The outer end of an aircraft's wing flap needs closing and holding in shape between its two 1 mm skins. Measured aft from the hinge line, the flap's chord is 117 mm here. The room between the skins is about 26 mm high at 8.5 mm and narrows to 4.5 mm at 100 mm. A spar along the flap, 8 to 12 mm behind the hinge line, stops 4 mm short of the flap's end. A fixed fairing stands 4 mm beyond that end, so nothing may stick out. Air puts about 30 N on the whole 651 mm flap at launch; the end also has to bear being gripped by hand. Each aircraft has two such ends, alike but for hand: 120 a year.

Little air load reaches this end, so the part is there to hold the skins apart and seal the flap. A flat plate does that, with epoxy to fill the gaps at its front and back, and one plate serves both hands when turned over.

I cut it by laser from 4 mm plywood. That thickness fills the space the spar leaves at its end, and it gives each skin a 4 mm wide bond. The upper and lower edges follow the skins with 0.15 mm for glue.

The plate is 92 mm long. In front it begins 8.5 mm behind the hinge line, where the skins' rounded nose corners have ended. At the back it stops 16 mm short of the trailing edge, where only about 4 mm of height remains and the two skins soon meet. The plate alone doesn't seal the flap: it leaves a slot about 5 mm wide ahead of it, and a wedge 4.5 mm high and 15 mm long behind it. So I have both filled with thickened epoxy, 4 mm deep and flush with the plate's outer face, once the skins are bonded and before the flap is painted. Soft foam, pushed in first, keeps the epoxy from sinking into the hollow flap. The two fillings take about 0.7 cm³ of epoxy, which weighs under a gram. The plate has no lightening holes: they would save under a gram or two and leave the flap's end open. Varnish keeps damp out of the plywood.

The part in FreeCAD (millimetres):

```python
"""Flap outer rib.

In the finished plate x runs aft from the tip of the aircraft's spinner, so the hinge line lies at x = 1108.4; y runs up, and z along the flap from the middle of the plate.
In the wing's own axes, in which the outline is worked out, x runs out along the wing from its root, y aft and z up.
"""

import math
import FreeCAD as App
import Part
from FreeCAD import Vector

GLUE = 0.15  # bond line under a skin
RIM = 0.09  # each half skin stops this short of its parting plane
THIN = 4
SKIN = 1  # flaps and ailerons too
WING_SKIN = 2
WING_ROWS = ((0, 590, 1046, 1225), (827, 841, 1125, 1225))  # x, leading edge, hinge line, trailing edge
WING_CAMBER, WING_THICKNESS = 0.02, 0.11  # NACA 2411
FLAP_X1 = 655


def steps(a, b, count):
    return [a + (b - a) * k / count for k in range(count + 1)]


def plate(face, thickness):
    upper = face.extrude(Vector(0, 0, thickness / 2))
    lower = face.extrude(Vector(0, 0, -thickness / 2))
    return upper.fuse(lower).removeSplitter()


def curve(points):
    spline = Part.BSplineCurve()
    spline.interpolate(Points=points, Parameters=[float(k) for k in range(len(points))])
    return spline.toShape()


def between(upper, lower):
    """The flat face between two rows of points."""
    return Part.Face(Part.Wire([
        curve(lower),
        Part.makeLine(lower[-1], upper[-1]),
        curve(upper),
        Part.makeLine(upper[0], lower[0]),
    ]))


def chord_at(x):
    """Leading edge, hinge line and trailing edge at x."""
    inner, outer = WING_ROWS
    t = (x - inner[0]) / (outer[0] - inner[0])
    return [a + t * (b - a) for a, b in zip(inner[1:], outer[1:])]


def foil_point(x, t, side, depth=0):
    """A point of the NACA section at t squared of the chord, on the upper (side 1) or lower face, that deep under it."""
    lead, _, trail = chord_at(x)
    u = t * t
    half = 5 * WING_THICKNESS * (0.2969 * t - 0.126 * u - 0.3516 * u ** 2 + 0.2843 * u ** 3 - 0.1036 * u ** 4)
    camber = WING_CAMBER * (1 - ((u - 0.4) / (0.4 if u < 0.4 else 0.6)) ** 2)
    laminate = (SKIN + RIM) * u + 4 * (WING_SKIN - SKIN) * u * (1 - u)
    point = Vector(x, lead + u * (trail - lead), (camber + side * half) * (trail - lead) + side * laminate)
    if depth:
        way = foil_point(x, t + 1e-4, side) - foil_point(x, t - 1e-4, side)
        way.normalize()
        point = point + Vector(0, way.z, -way.y) * (side * depth)
    return point


def foil_t(x, y, side, depth):
    lead, _, trail = chord_at(x)
    aim = y
    for _ in range(3):
        t = math.sqrt(max(aim - lead, 0.01) / (trail - lead))
        aim += y - foil_point(x, t, side, depth).y
    return t


def foil_z(x, y, side, depth):
    """The height of the section at y, that deep under the outside."""
    return foil_point(x, foil_t(x, y, side, depth), side, depth).z


def web(x, y0, y1, thickness, count, depth):
    """The outline of an upright plate between the skins, from y0 to y1 at x."""
    stations = steps(y0, y1, count)

    def height(y, side):
        return side * min(side * foil_z(x + e * thickness / 2, y, side, depth) for e in (1, -1))

    upper, lower = ([Vector(y, height(y, side), 0) for y in stations] for side in (1, -1))
    return between(upper, lower)


x = FLAP_X1 - THIN / 2
_, hinge, trail = chord_at(x)
outline = web(x, hinge + 8.5, trail - 16, THIN, 6, SKIN + GLUE)  # thickened epoxy closes the flap's end ahead of this and behind it

result = plate(outline, THIN)
Part.show(result)
```
